When a starter pinion hits the ring gear tooth on tooth, the fork has to keep moving and store its push until the pinion finds a gap. One spring does this; 50,000 are needed a year.
- It sits round a 23.6 mm sleeve, between a sliding collar's flat face at 0 and a cup's back at 14.7 mm. The cup is 45 mm across.
- The collar's face has a rim; the spring must stay within 38.5 mm diameter.
- Force at rest: 30 to 60 N.
- The collar must be able to advance at least 9 mm.
- The fork has 100 N to give.
- −30 to 110 °C, splash, 10,000 starts.

The travel decides the form. In 14.7 mm a cylindrical spring of 2 mm wire with 2.75 turns and unground ends would go solid at 7.5 mm, after only 7.2 mm. So I wind it as a cone, 28.8 mm outside at the collar and about 37 mm at the cup. Its turns partly nest, to about 4.2 mm, which gives 10.5 mm. That solid height has to be measured.

About 1.5 turns work, at a mean radius of 14.6 mm: 79,000 × 2⁴ / (64 × 14.6³ × 1.5) = 4.2 N/mm. With a free length of 24 mm it presses with 39 N at rest and 84 N solid, so the fork can always close it. Stress when solid is about 16 × 84 × 16 / (π × 2³) = 860 MPa, which spring wire takes once preset.

The end turns lie flat, to bear squarely without grinding. The small end clears the sleeve by 0.6 mm. Blackening gives modest protection against splash.

CAD program (CadQuery, mm):

```python
"""Meshing spring, drawn as fitted, 14.7 mm long; it is wound to a free length of 24 mm."""

from math import cos, radians, sin
import cadquery as cq

SPRING_WIRE, SPRING_START = 2, 90
SPRING_BENDS = [(13.4, 0), (13.4, 0), (13.6, 0.9), (13.8, 2.7), (14.2, 3.2), (14.7, 3.4), (15.4, 2.1), (15.9, 0.4), (16.3, 0), (16.9, 0), (17.6, 0)]


def polar(r, angle, z=0):
    return cq.Vector(r * cos(radians(angle)), r * sin(radians(angle)), z)


points = [polar(SPRING_BENDS[0][0], SPRING_START, SPRING_WIRE / 2)]
for k, (radius, rise) in enumerate(SPRING_BENDS):
    angle = SPRING_START + 90 * k
    centre = points[-1] - polar(radius, angle)
    points += [centre + polar(radius, angle + 90 * f, rise * f) for f in (0.25, 0.5, 0.75, 1)]

wire = cq.Workplane("XY").spline(points)
spring = (
    cq.Workplane(cq.Plane(origin=points[0], normal=wire.val().tangentAt(0)))
    .circle(SPRING_WIRE / 2)
    .sweep(wire)
)

result = spring
```
